Under a welding robot's forearm, a small steel cover closes the well through which the wrist motors' plugs are reached. This part seals that cover against dust and spatter. With the well's centre as datum, the opening is 42 × 70 mm with 8 mm corners, and the cover 66 × 84 mm with 5 mm corners. Both faces are flat. Four M4 screws at (±27, ±30) pull the cover up from below, so the seal must stay on them while a fitter lifts the cover into place. It is opened only when a motor is changed; 400 robots a year take one each.

The cover goes on from below, so a loose ring or a bead of sealant would be awkward. A flat gasket with four screw holes hangs on the screws while the cover is lifted.

NBR sheet, 1 mm thick, fills the small errors of a cast face and a 2 mm sheet cover, and the screws close it to about 0.8 mm. The cover shields all but its edge from spatter.

The outside equals the cover, 66 × 84 mm, and the opening equals the well, 42 × 70 mm. A smaller opening would leave a lip for the plugs to catch. The band is 12 mm wide along the long sides, where the screws are, and 7 mm at the ends. Holes of 4.5 mm leave 3.75 mm of rubber toward the well and toward the outer edge.

It is cut by laser, straight from sheet.

The part in OpenSCAD (millimetres):

```openscad
// Well gasket. The well's centre is at x = 366, y = 0; the face at z = 0 lies against the forearm, and z points down to the cover.

$fn = 96;
eps = 0.01;

CLEARANCE = 4.5;  // for M4 screws
GASKET_T = 1;     // the flat rubber under the cover, as cut

// [x0, x1, y0, y1]
LEAD_WELL = [345, 387, -35, 35];
WELL_COVER = [333, 399, -42, 42];
WELL_BOLTS = [for (x = [339, 393], y = [-30, 30]) [x, y]];

// A rectangle with its corners rounded to r.
module oblong(box, r) {
    translate([box[0] + r, box[2] + r])
        offset(r = r)
            square([box[1] - box[0] - 2 * r, box[3] - box[2] - 2 * r]);
}

module holes(places, d, depth) {
    for (p = places)
        translate([p[0], p[1], -eps])
            cylinder(d = d, h = depth + 2 * eps);
}

difference() {
    linear_extrude(GASKET_T)
        oblong(WELL_COVER, 5);

    holes(WELL_BOLTS, CLEARANCE, GASKET_T);

    translate([0, 0, -eps])
        linear_extrude(GASKET_T + 2 * eps)
            oblong(LEAD_WELL, 8);
}
```
